- Carries the bearings of one driven wheel on an indoor robot, so that the gearmotor's own shaft bears no wheel load.
- Datum: the outer face of a 5 mm steel bracket, with a 34.2 mm hole on the wheel's axis.
- Behind the bracket sits the gearmotor, with four M4 threads, 12 deep, on a 54 mm circle. The bracket has 4.5 mm holes in line.
- Two 6805 bearings (25 × 37 × 7) sit on the wheel's shaft, their outer end faces 0 and 31 mm from the datum. They are pressed onto the shaft.
- Beyond the bearings the shaft is 28.4 mm thick; its 46 mm flange begins at 36 mm.
- Load: 320 N across the axis, up to 70.5 mm from the datum.
- Dry, dusty floor level.
- 3,000 a year.

The wheel overhangs its bearings, so I first work out what they put into the housing. With centres at 3.5 and 27.5 mm, the outer one takes 320 × 67 / 24 = 893 N and the inner one 573 N. Aluminium 6061-T6 with a 4 mm wall carries that easily, and a round part with one critical bore is a turning job.

The bore is 37.02 mm, so the outer rings slide in. The rings are already tight on the shaft, and a second press fit would send its force through the balls. At the far end a lip with a 34 mm bore stops the outer bearing; at the near end the bracket itself stops the other, since its hole is smaller than the ring. The bore is 31.1 mm deep, which leaves 0.1 mm of end play.

The lip ends at 34 mm, 2 mm short of the shaft's flange. A 62 mm flange, 6 mm thick, has four 4.5 mm holes, so that the same long screws clamp housing, bracket and gearmotor together.

The part in build123d (millimetres):

```python
"""Wheel housing."""

import math
from build123d import *

CUT = Mode.SUBTRACT
CLEAR = {2: 2.4, 3: 3.4, 4: 4.5, 5: 5.5, 6: 6.6, 12: 12.5}
MOTOR_PCD = 54
SMALL_BEARING = (25, 37, 7)
WHEEL_SPAN = 31
FLOAT = 0.1


def polar(r, angle):
    return r * math.cos(math.radians(angle)), r * math.sin(math.radians(angle))


def circle_of(pcd, count, first=45):
    return [polar(pcd / 2, first + 360 * k / count) for k in range(count)]


def outline(corners, z=0, grow=0):
    """A closed wire through corners (x, y) or (x, y, radius), moved outward by grow."""
    points = [Vector(c[0], c[1], z) for c in corners]
    hand = math.copysign(1, sum(a.cross(b).Z for a, b in zip(points, points[1:] + points[:1])))
    stations = []
    for k, p in enumerate(points):
        a, b = (p - points[k - 1]).normalized(), (points[(k + 1) % len(points)] - p).normalized()
        turn = math.atan2(a.cross(b).Z, a.dot(b))
        p = p + Vector(a.Y + b.Y, -a.X - b.X) * (hand * grow / (1 + a.dot(b)))
        r = corners[k][2] + grow * hand * math.copysign(1, turn) if len(corners[k]) > 2 and corners[k][2] else 0
        reach = r * math.tan(abs(turn) / 2)
        stations.append((p - a * reach, p + (b - a).normalized() * r * (1 / math.cos(turn / 2) - 1), p + b * reach) if r else (p, p, p))
    edges = []
    for (start, middle, end), following in zip(stations, stations[1:] + stations[:1]):
        if (end - start).length > 1e-6:
            edges.append(Edge.make_three_point_arc(start, middle, end))
        if (following[0] - end).length > 1e-6:
            edges.append(Edge.make_line(end, following[0]))
    return Wire(edges)


def peg(d, z0, z1, x=0, y=0, draft=0):
    """A round of diameter d at z0; it widens toward z1 by the draft angle."""
    plane, h = Plane((x, y, z0), x_dir=(1, 0, 0), z_dir=(0, 0, z1 - z0)), abs(z1 - z0)
    return Solid.make_cone(d / 2, d / 2 + h * math.tan(math.radians(draft)), h, plane) if draft else Solid.make_cylinder(d / 2, h, plane)


def holes(d, places, z0=-50, z1=50):
    return [peg(d, z0, z1, x, y) for x, y in places]


def radial(corners):
    """The half section (radius, z) of a round piece."""
    return Plane.XZ * Face(outline(corners))


def broken(profile):
    """A turned profile, in which a third number at a corner is its chamfer."""
    out = []
    for k, (r, z, *size) in enumerate(profile):
        for other in (profile[k - 1], profile[(k + 1) % len(profile)]) if size else ():
            step = size[0] / math.dist((r, z), other[:2])
            out.append((round(r + (other[0] - r) * step, 3), round(z + (other[1] - z) * step, 3)))
        out += [] if size else [(r, z)]
    return out


BORE = SMALL_BEARING[1] / 2 + 0.01
WHEEL_HOUSING = broken([(BORE, 0, 0.5), (31, 0, 0.5), (31, 6, 0.5), (22.5, 6), (22.5, WHEEL_SPAN + 3, 0.5), (17, WHEEL_SPAN + 3, 0.3), (17, WHEEL_SPAN + FLOAT), (BORE, WHEEL_SPAN + FLOAT)])

with BuildPart() as p:
    revolve(radial(WHEEL_HOUSING), Axis.Z)
    add(holes(CLEAR[4], circle_of(MOTOR_PCD, 4)), mode=CUT)

result = p.part
```
